- Closes a hand hole in a robot's lower arm and carries a clamp for the user's hose.
- The hole is 58 x 38, long side along the arm. Datum: its centre, on the arm's flat face.
- Four M5 threads surround it, 79 apart along the arm and 55 across.
- The clamp is 25 wide and 68 long, and lies across the arm. Its centre is 94 toward the shoulder and its seat about 24 above the face. Two M4 screws, 54 apart, hold it; there is no access behind for nuts.
- A snagged hose may pull with 200 N.
- The arm drains by itself, so no seal is needed. Dust and splashes.
- 300 a year.

Lid and hose bracket can be one strip of sheet, cut by laser and bent twice. At 300 a year no press tool pays.

The strip is 68 mm wide, as long as the clamp, and overlaps the hand hole by 15 mm at each side. Two opposite bends of 42° lift its end by 20 mm; with the 4 mm sheet the clamp's seat lies 24 mm above the arm. The first bend begins 11 mm beyond the nearer screws, so their heads stay on flat metal.

Sheet of 4 mm takes the M4 threads directly. A pull of 200 N at the clamp acts 43 mm from the first bend: 200 x 43 / 181 = 48 MPa, which S355 bears easily. Paint keeps off rust.

The part in build123d (millimetres):

```python
"""Lower cover."""

import math
from collections import namedtuple
from build123d import *

def around(x, y, radius):
    return (x, y, radius, "centre")


def polar(radius, angle, centre=(0, 0)):
    return (centre[0] + radius * math.cos(math.radians(angle)), centre[1] + radius * math.sin(math.radians(angle)))


DRAFT = 1.2
STOCK = 3
LEAD_IN = 0.8
PITCH = {3: 0.5, 4: 0.7, 5: 0.8, 6: 1, 8: 1.25, 10: 1.5, 12: 1.75, 14: 1, 16: 2}
TAP_DRILL = {3: 2.5, 4: 3.3, 5: 4.2, 6: 5, 8: 6.8, 10: 8.5, 12: 10.2, 14: 13, 16: 14}
CLEARANCE = {3: 3.4, 4: 4.5, 5: 5.5, 6: 6.6, 8: 9, 10: 11, 12: 13.5, 16: 17.5}
BRACKET_SHEET = 4
ARM_COVER_SCREWS = (79, 55)
COVER_WIDTH, COVER_END, BRACKET_BEND = 68, 48, 4
LOWER_RISER = (-53, -83)
LOWER_ANGLE = 42
LOWER_FLANGE = 33
Saddle = namedtuple("Saddle", "radius high pitch length")
HOSE_SADDLE = Saddle(16, 28, 54, 68)
Hole = namedtuple("Hole", "at out d depth tap thread ream sink", defaults=(0, 0, False, 0))
Facing = namedtuple("Facing", "at out d stock inner", defaults=(STOCK + 1, 0))
Bore = namedtuple("Bore", "at out d depth cored lead fit", defaults=(0, LEAD_IN, True))
Slot = namedtuple("Slot", "at out along width travel depth")
Bend = namedtuple("Bend", "start end angle radius")
UP = (0, 0, 1)


def outline(corners, inset=0.0):
    """A closed wire of straights and tangent arcs, counter-clockwise, drawn in by inset."""
    if sum(a[0] * b[1] - b[0] * a[1] for a, b in zip(corners, corners[1:] + corners[:1])) < 0:
        corners = corners[::-1]

    def heading(a, b):
        way = Vector(b[0] - a[0], b[1] - a[1])
        return way.normalized().rotate(Axis.Z, -math.degrees(math.asin((b[2] - a[2]) / way.length)))

    left = lambda v: Vector(-v.Y, v.X)
    posts = [(c[0], c[1], c[2] if len(c) > 3 else 0) for c in corners]
    ways = [heading(a, b) for a, b in zip(posts, posts[1:] + posts[:1])]
    arcs = []
    for k, corner in enumerate(corners):
        come, go, centre, radius = ways[k - 1], ways[k], Vector(corner[0], corner[1]), corner[2]
        turn = math.atan2(come.cross(go).Z, come.dot(go))
        if len(corner) > 3:
            turn, radius = turn % math.tau, radius - inset
        else:
            radius = math.copysign(max(radius - inset * math.copysign(1, turn), min(radius, 2) / 2), turn)
            centre += (left(come) + left(go)) * ((radius + inset) / (1 + come.dot(go)))
        arcs.append([centre - left(come).rotate(Axis.Z, math.degrees(turn) * f) * radius for f in (0, 0.5, 1)])
    edges = []
    for arc, following, way in zip(arcs, arcs[1:] + arcs[:1], ways):
        assert (following[0] - arc[2]).dot(way) > 0, f"radii overlap near {arc[2]}"
        edges += [Edge.make_three_point_arc(*arc), Edge.make_line(arc[2], following[0])]
    return Wire(edges)


def oblong(x0, x1, y0, y1, radius):
    return [(x0, y0, radius), (x1, y0, radius), (x1, y1, radius), (x0, y1, radius)]


def rounded_off(solid, levels, radius):
    edges = [e for e in solid.edges() if any(all(abs((e @ t).Z - z) < 1e-4 for t in (0, 0.5, 1)) for z in levels)]
    return solid.fillet(radius, edges) if radius else solid


def slab(corners, z0, z1, parting=None, inset=0.0, edge=0, draft=DRAFT, on=Plane.XY):
    """An outline extruded from z0 to z1: with draft from the parting, if one is given, and with its free edges rounded."""
    if parting is None:
        solid = Solid.extrude(Face(Pos(0, 0, z0) * outline(corners, inset)), (0, 0, z1 - z0))
    else:
        levels = [z0, parting, z1] if z0 < parting < z1 else [z0, z1]
        solid = Solid.make_loft([Pos(0, 0, z) * outline(corners, inset + abs(z - parting) * math.tan(math.radians(draft))) for z in levels], ruled=True)
    return on * rounded_off(solid, [z for z in (z0, z1) if z != parting], edge)


def spun(profile, on=Plane.XY):
    """A profile of (radius, z) turned about z."""
    return on * Solid.revolve(Face(Wire.make_polygon([(r, 0, z) for r, z in profile])), 360, Axis.Z)


def tapped(at, out, size, thread, through=False):
    return Hole(at, out, TAP_DRILL[size], thread + (0 if through else 2 * PITCH[size]), size, thread)


def cutter(feature):
    """The room that a facing, bore, slot or hole takes out of a piece."""
    if isinstance(feature, Slot):
        return slab([around(u * feature.travel / 2, 0, feature.width / 2) for u in (-1, 1)], -feature.depth, 0.5, on=Plane(feature.at, feature.along, feature.out))
    mouth = Plane(feature.at, z_dir=feature.out)
    if isinstance(feature, Facing):
        return spun([(feature.inner / 2, 0), (feature.d / 2, 0), (feature.d / 2, feature.stock), (feature.inner / 2, feature.stock)], mouth)
    r = feature.d / 2
    if isinstance(feature, Bore):
        top = [(r, -feature.lead), (r + feature.lead, 0), (r + feature.lead, 0.5)] if feature.lead else [(r, 0.5)]
        return spun([(0, -feature.depth), (r, -feature.depth), *top, (0, 0.5)], mouth)
    wall = [(0, -feature.depth - r * math.tan(math.radians(31))), (r, -feature.depth)]
    if feature.tap:
        wall += [(r, -feature.thread)] * (feature.thread < feature.depth) + [(feature.tap / 2, -feature.thread)]
    top = wall[-1][0]
    wall += [(top, top - feature.sink / 2), (feature.sink / 2, 0), (feature.sink / 2, 0.5)] if feature.sink else [(top, 0.5)]
    return spun([*wall, (0, 0.5)], mouth)


def machine(*groups):
    """Cuts each group of features out of the piece that is being built."""
    for features in groups:
        add([cutter(f) for f in features], mode=Mode.SUBTRACT)


QUARTERS = [(u, v) for u in (-1, 1) for v in (-1, 1)]


def cover_screws(centre):
    return [(centre[0] + u * ARM_COVER_SCREWS[0] / 2, centre[1] + v * ARM_COVER_SCREWS[1] / 2) for u, v in QUARTERS]


Sheet = namedtuple("Sheet", "thick outline holes windows bends taps", defaults=((), (), (), ()))


def k_factor(radius, thick):
    return 0.38 if radius <= thick else 0.43 if radius <= 3 * thick else 0.5


def allowance(angle, radius, thick):
    return math.radians(abs(angle)) * (radius + k_factor(radius, thick) * thick)


def bend_frame(bend):
    way = (Vector(bend.end) - Vector(bend.start)).normalized()
    return Plane((Vector(bend.start) + Vector(bend.end)) / 2, (-way.Y, way.X, 0), UP).location


def bend_move(bend, thick):
    """Where a bend takes its flap."""
    half, centre = allowance(bend.angle, bend.radius, thick) / 2, thick + bend.radius if bend.angle > 0 else -bend.radius
    return bend_frame(bend) * Pos(-half, 0, centre) * Rot(0, -bend.angle, 0) * Pos(-half, 0, -centre) * bend_frame(bend).inverse()


def on_flap(bend, point):
    local = (bend_frame(bend).inverse() * Pos(*point)).position
    return local.X > 0 and abs(local.Y) < math.dist(bend.start, bend.end) / 2


def folded_place(sheet, point):
    """Where a point on the blank's upper face comes to lie."""
    place = Pos(*point, sheet.thick)
    for bend in reversed(sheet.bends):
        place = bend_move(bend, sheet.thick) * place if on_flap(bend, point) else place
    return place


def sheet_taps(sheet):
    planes = [(Plane(folded_place(sheet, p)), size) for p, size in sheet.taps]
    return [tapped(tuple(f.origin), tuple(f.z_dir), size, sheet.thick + 2, True) for f, size in planes]


def across(x, width, angle, radius, way=1):
    return Bend((x, way * width / 2), (x, -way * width / 2), angle, radius)


def holes_for(points, size):
    return [(p, CLEARANCE[size]) for p in points]


LOWER_SADDLE = (LOWER_RISER[1] - 18, 0)
saddle_taps = lambda at, angle=0, saddle=HOSE_SADDLE: [(polar(v * saddle.pitch / 2, 90 + angle, at), 4) for v in (-1, 1)]
LOWER_COVER = Sheet(BRACKET_SHEET, oblong(LOWER_RISER[1] - LOWER_FLANGE, COVER_END, -COVER_WIDTH / 2, COVER_WIDTH / 2, 6), holes_for(cover_screws((0, 0)), 5), (),
                    [across(LOWER_RISER[0], COVER_WIDTH, LOWER_ANGLE, BRACKET_BEND, -1), across(LOWER_RISER[1], COVER_WIDTH, -LOWER_ANGLE, BRACKET_BEND, -1)], saddle_taps(LOWER_SADDLE))
sheet = LOWER_COVER

t, flaps = sheet.thick, []
with BuildPart() as blank:
    with BuildSketch():
        add(Face(outline(sheet.outline)))
        for point, d in sheet.holes:
            with Locations(point):
                Circle(d / 2, mode=Mode.SUBTRACT)
        for window in sheet.windows:
            add(Face(outline(window)), mode=Mode.SUBTRACT)
    extrude(amount=t)
flat = blank.part
for bend in reversed(sheet.bends):
    half, width, frame = allowance(bend.angle, bend.radius, t) / 2, math.dist(bend.start, bend.end), bend_frame(bend)
    beyond = lambda x: frame * Solid.make_box(300, width + 0.2, t + 2, Plane((x, -width / 2 - 0.1, -1)))
    centre, way, move = t + bend.radius if bend.angle > 0 else -bend.radius, -math.copysign(1, bend.angle), bend_move(bend, t)
    knee = Solid.revolve(Face(Wire.make_polygon([(-half, v * width / 2, z) for v, z in ((-1, 0), (1, 0), (1, t), (-1, t))])), abs(bend.angle), Axis((-half, 0, centre), (0, way, 0)))
    middle = tuple(frame.position)[:2]
    flaps = [(p, move * s if on_flap(bend, p) else s) for p, s in flaps] + [(middle, move * (flat & beyond(half))), (middle, frame * knee)]
    flat = flat - beyond(-half)
with BuildPart() as part:
    add([flat, *(s for _, s in flaps)])
    if sheet.taps:
        machine(sheet_taps(sheet))

result = part.part
```
